This cover closes the commutator end of a coil winder's motor and carries its rear bearing and brushes; 2,000 a year. Outward from the steel shell's end, 110 mm across with a 106 mm register, a 34 mm commutator ends at 27 mm and a 15 x 35 x 11 mm bearing lies from 31 to 42 mm with a 1 mm wave washer behind; two 16 mm brush holders lie on the horizontal diameter at 19 mm, two M5 tie rods arrive from the shell on that same diameter, 47.5 mm from the axis, and a 3 mm pin stands in the register 3.5 mm inside, 40 degrees below horizontal on the left, seen from outside. It also takes an M4 earth screw and a 7 x 15 mm thermal switch, admits cooling air but no fingers, and sees about 30 N of belt pull at the bearing.

Tie rod and brush holder lie on the same line, and that shapes the casting. On each side one lug takes the rod's M5 thread, then the holder's 16 mm bore, then an M3 set screw from the end face that locks the holder. The rod's hole is blind and stops 1 mm before the holder.

- It is die cast in A380, and the holders' bores are drilled afterwards. Spigot and 35 mm bearing seat are turned in one chucking, which keeps the armature central.
- The bearing starts beyond the commutator, so its hub stands 11.5 mm out of the end wall. A 3 mm wall backs the wave washer.
- A notch in the spigot, 3.2 mm wide, fits over the shell's pin and fixes the brushes' angle.
- Sixteen arc slots, 2.4 mm wide, let air in. The upright web between them is 21 mm wide, which leaves an unbroken bed for the thermal switch.
- A post below the axis takes the earth screw.

CAD program (build123d, mm):

```python
"""Brush shield. Die casting that carries the 6202 bearing (35 H7) and both brush holders."""

from build123d import *

SIDES = (-1, 1)
UP = (Align.CENTER, Align.CENTER, Align.MIN)
PITCH = {3: 0.5, 4: 0.7, 5: 0.8, 6: 1, 10: 1.5}  # ISO metric coarse
LEAD_IN = 0.5
ROOT_R = 0.8  # where ribs and posts grow from a moulded or die-cast wall
GROOVED_PIN = (3, 8, 5.2, 1.8)  # ISO 8746: diameter, length, head across and high
POST_D = 9
EARTH_THREAD = (4, 10)
BEARING_6202 = (15, 35, 11)
MOTOR_D, SHELL_Y = 110, (-47, 65)
SHELL_BORE, SPIGOT_D, SPIGOT_L, SPIGOT_PLAY, SHIELD_WALL = 102, 106, 5, 0.06, 3
REAR_L, REAR_HUB, REAR_HOLE_D = 34.5, (45, 46), 11.5
VENT_W, VENT_R, VENT_PITCH, VENT_ROWS = 2.4, 0.8, 5, 4
DIE_DRAFT, DIE_R, SHIELD_RIB = 5, 1.5, (3, 5)  # short walls, corners and ribs of the shields
REAR_VENTS = (25, 10.5, 12.5)
TIE_R = 47.5
TIE_GRIP = 10
TIE_LUG_D, TIE_THREAD = 10, (5, TIE_GRIP + 1.2)
BRUSH_Y = 84
HOLDER_D = 16
HOLDER_SCREW = (3, 5)
BRUSH_Z = BRUSH_Y - SHELL_Y[1]
MOTOR_EARTH_R, MOTOR_EARTH_Z = 40, 18.5  # post in the brush shield
INDEX_TURN = 320
INDEX_NOTCH = (3.2, 3.5)
FLIP = Rot(0, 180, 0)
TIE_HOLES, EARTH_POST = [Pos(side * TIE_R, 0, -SPIGOT_L) * FLIP for side in SIDES], Pos(0, MOTOR_EARTH_R, MOTOR_EARTH_Z) * FLIP


def section(*points):
    """A half section (radius, z) to revolve about z."""
    with BuildSketch(Plane.XZ) as half:
        Polygon(*points, align=None)
    return half.sketch


def tapped(d, depth):
    """A blind tapped hole down from z = 0: the thread, three pitches of tap drill, and the drill's point."""
    core, floor = (d - PITCH[d]) / 2, depth + 3 * PITCH[d]
    with BuildPart() as hole:
        revolve(section((0, 0), (d / 2, 0), (d / 2, -depth), (core, -depth), (core, -floor), (0, -floor - 0.6 * core)), Axis.Z)
    return hole.part


def vents(first, upright, level):
    """Four quadrants of concentric arc slots between an upright and a level web."""
    with BuildSketch() as slots:
        for row in reversed(range(VENT_ROWS)):
            Circle(first + row * VENT_PITCH + VENT_W / 2)
            Circle(first + row * VENT_PITCH - VENT_W / 2, mode=Mode.SUBTRACT)
        Rectangle(2 * upright, MOTOR_D, mode=Mode.SUBTRACT)
        Rectangle(MOTOR_D, 2 * level, mode=Mode.SUBTRACT)
        fillet(slots.vertices(), VENT_R)
    return slots.sketch


def shield_ribs(floor, inner, outer):
    """Two ribs that hang from a shield's end wall, behind its upright web."""
    with BuildPart() as ribs:
        with BuildSketch(Plane.XY.offset(floor)):
            with PolarLocations((inner + outer) / 2, 2, 90):
                Rectangle(outer - inner, SHIELD_RIB[0])
        extrude(amount=-SHIELD_RIB[1], taper=DIE_DRAFT)
    return ribs.part


def index_notch():
    """Cast in the brush shield's spigot, for the shell's pin."""
    width, depth = INDEX_NOTCH
    with BuildPart() as notch:
        with BuildSketch(Rot(0, 0, -INDEX_TURN) * Pos(SPIGOT_D / 2, 0, depth - SPIGOT_L)):
            Rectangle(GROOVED_PIN[1], width)
        extrude(amount=-depth, taper=-1.5)
        fillet(notch.edges().group_by(Axis.Z)[-1], ROOT_R)
    return notch.part


def brush_shield_casting():
    """The brush shield before its holes are drilled; z runs outward from the shell's end, y down and x to the left, seen from outside."""
    rim, spigot, inside, floor = MOTOR_D / 2, (SPIGOT_D - SPIGOT_PLAY) / 2, SHELL_BORE / 2, REAR_L - SHIELD_WALL
    hub, end, seat, eye = REAR_HUB[0] / 2, REAR_HUB[1], BEARING_6202[1] / 2, REAR_HOLE_D / 2
    with BuildPart() as shield:
        with BuildSketch(Plane.XZ) as half:
            Polygon((inside, -SPIGOT_L), (spigot - LEAD_IN, -SPIGOT_L), (spigot, LEAD_IN - SPIGOT_L), (spigot, 0), (rim, 0),
                    (rim - 0.6, REAR_L), (hub + 0.4, REAR_L), (hub, end), (eye, end), (eye + 0.3, end - SHIELD_WALL),
                    (seat, end - SHIELD_WALL), (seat, floor + LEAD_IN), (seat + LEAD_IN, floor), (inside - 1, floor), align=None)
            fillet([v for v in half.vertices() if (v.X > TIE_R and v.Y > floor - 0.1) or (v.X > seat and v.Y > end - 0.1)], DIE_R)
            fillet(half.vertices().sort_by_distance((hub, REAR_L, 0))[0], ROOT_R)
        revolve(axis=Axis.Z)
        # Two lugs that take tie rod, brush holder and set screw one above the other, and the earth post
        with BuildSketch(Plane.XY.offset(-SPIGOT_L)):
            with PolarLocations(TIE_R + 5, 2):
                SlotCenterToCenter(10, TIE_LUG_D)
            Circle(inside + 0.5, mode=Mode.INTERSECT)
        extrude(amount=floor + SPIGOT_L, taper=-1.7)
        fillet(shield.edges(Select.NEW), ROOT_R)
        with Locations((0, MOTOR_EARTH_R, MOTOR_EARTH_Z)):
            Cone(POST_D / 2, POST_D / 2 + 0.5, floor - MOTOR_EARTH_Z + 1, align=UP)
        fillet(shield.edges(Select.NEW), ROOT_R)
        add(shield_ribs(floor, hub - 2, inside + 0.5))
        fillet(shield.edges(Select.NEW), ROOT_R)
        extrude(Pos(0, 0, REAR_L) * vents(*REAR_VENTS), amount=SHIELD_WALL, dir=(0, 0, -1), taper=DIE_DRAFT, mode=Mode.SUBTRACT)
        add(index_notch(), mode=Mode.SUBTRACT)
    return shield.part


with BuildPart() as shield:
    add(brush_shield_casting())
    with Locations(*TIE_HOLES):
        add(tapped(*TIE_THREAD), mode=Mode.SUBTRACT)
    with Locations(EARTH_POST):
        add(tapped(*EARTH_THREAD), mode=Mode.SUBTRACT)
    with Locations(Pos(0, 0, BRUSH_Z) * Rot(0, 90, 0)):
        Hole(HOLDER_D / 2)
    # Set screws lock the holders from the end face
    with Locations((0, 0, BRUSH_Z)):
        with PolarLocations(TIE_R, 2):
            Cylinder(HOLDER_SCREW[0] / 2, REAR_L, align=UP, mode=Mode.SUBTRACT)

result = shield.part
```
